- Job: takes torque from a gear on a rover's middle axle to a chain that drives an end wheel. One sits on each face of the gear; both should be the same part.
- Datum: the gear's face. The gear is 10 mm wide and 108 mm across its teeth.
- The gear's hub, 30 mm in diameter, passes through the part. Four 6.6 mm holes go through the gear on a 44 mm circle.
- Chain: 06B-1, 13.2 mm over its pins, with its middle 8.65 mm from the datum. The far sprocket has 31 teeth and must turn at the same speed.
- Load: 1.2 kN of chain pull, or 56 Nm, when a wheel slips.
- Room: a fixed wall stands 20 mm from the gear's face on each side. On one side a fixed bearing housing, 50 mm in diameter round the axle, comes in to 13.5 mm from the gear's face.
- Enclosed and oiled.
- Eight a year.

Equal speed fixes 31 teeth. The chain runs beside a gear larger than the sprocket, so a boss 6 mm high holds the 5.3 mm tooth plate off the gear's face. That leaves 2 mm between chain pins and gear. The whole part is 11.3 mm thick and clears the bearing housing by 2.2 mm. The chain's pins reach 15.3 mm from the gear, but run well outside the housing's 50 mm.

To make one part serve both faces, I give it four clearance holes and four M6 threads, alternating every 45 degrees on the 44 mm circle. Turned by 45 degrees, one sprocket takes the screws that pass through the other and the gear. The screws' heads are 6 mm high and reach 17.3 mm from the gear, so they must lie on the side without the bearing housing. There they clear the wall by 2.7 mm; on the other side they would hit the housing. At that radius 56 Nm is 2.5 kN, shared by four screws. The 30.06 mm bore centres the part on the gear's hub.

I turn it from 7075, mill the tooth gaps and hard anodise it against chain wear. The teeth are relieved by 1 mm on both sides to lead the chain in.

CAD program (CadQuery, mm):

```python
"""Drive sprocket. One on each face of the drive gear: the screws pass through one and go into the other"""

import math
import cadquery as cq

LINK_PITCH = 9.525
ROLLER_D = 6.35
TOOTH_W = 5.3
DRIVE_W = 10
DRIVE_HUB = 15
AXLE_TEETH, SPROCKET_BOSS, SPROCKET_SCREW_R = 31, (28, 6), 22
LANE = DRIVE_W / 2 + SPROCKET_BOSS[1] + TOOTH_W / 2  # one chain each side of the gear, with the clip of its connecting link turned away from it
CLEAR = {3: 3.4, 4: 4.5, 5: 5.5, 6: 6.6, 8: 9}


def pitch_radius(teeth):
    return LINK_PITCH / 2 / math.sin(math.pi / teeth)


SPROCKET_TIP = round(pitch_radius(AXLE_TEETH) + 1.8, 1)


def sprocket_rim(z):
    """The profile of a toothed plate about z, with the ISO 606 relief on both sides of the teeth."""
    low, high = z - TOOTH_W / 2, z + TOOTH_W / 2
    return [(SPROCKET_TIP - 4, low), (SPROCKET_TIP, low + 1), (SPROCKET_TIP, high - 1), (SPROCKET_TIP - 4, high)]


def sprocket_gaps(z):
    """ISO 606 tooth gaps: a seat for the roller and straight flanks."""
    seat, r = ROLLER_D / 2 + 0.08, pitch_radius(AXLE_TEETH)
    opening = math.radians(25 + 45 / AXLE_TEETH)
    root = (r - seat * math.sin(opening), seat * math.cos(opening))
    tip = (root[0] + 4, root[1] + 4 * math.tan(opening))
    gap = (
        cq.Workplane("XY", origin=(0, 0, z - TOOTH_W / 2))
        .moveTo(*root)
        .threePointArc((r - seat, 0), (root[0], -root[1]))
        .lineTo(tip[0], -tip[1])
        .lineTo(*tip)
        .close()
        .extrude(TOOTH_W)
        .val()
    )
    return cq.Workplane("XY").polarArray(0, 0, 360, AXLE_TEETH).eachpoint(lambda loc: gap.moved(loc))


MIDDLE_TEETH_Z, MIDDLE_L, MIDDLE_BORE = LANE - DRIVE_W / 2, SPROCKET_BOSS[1] + TOOTH_W, 2 * DRIVE_HUB + 0.06
BORE_LEAD = 0.5

sprocket = (
    cq.Workplane("XZ")
    .polyline([
        (MIDDLE_BORE / 2 + BORE_LEAD, 0),
        (SPROCKET_BOSS[0], 0),
        SPROCKET_BOSS,
        *sprocket_rim(MIDDLE_TEETH_Z),
        (MIDDLE_BORE / 2 + BORE_LEAD, MIDDLE_L),
        (MIDDLE_BORE / 2, MIDDLE_L - BORE_LEAD),
        (MIDDLE_BORE / 2, BORE_LEAD),
    ])
    .close()
    .revolve(360, (0, 0, 0), (0, 1, 0))
    .cut(sprocket_gaps(MIDDLE_TEETH_Z))
)

result = (
    sprocket.faces(">Z")
    .workplane(origin=(0, 0, 0))
    .polarArray(SPROCKET_SCREW_R, 0, 360, 4)
    .hole(CLEAR[6])
    .polarArray(SPROCKET_SCREW_R, 45, 360, 4)
    .hole(6)
)
```
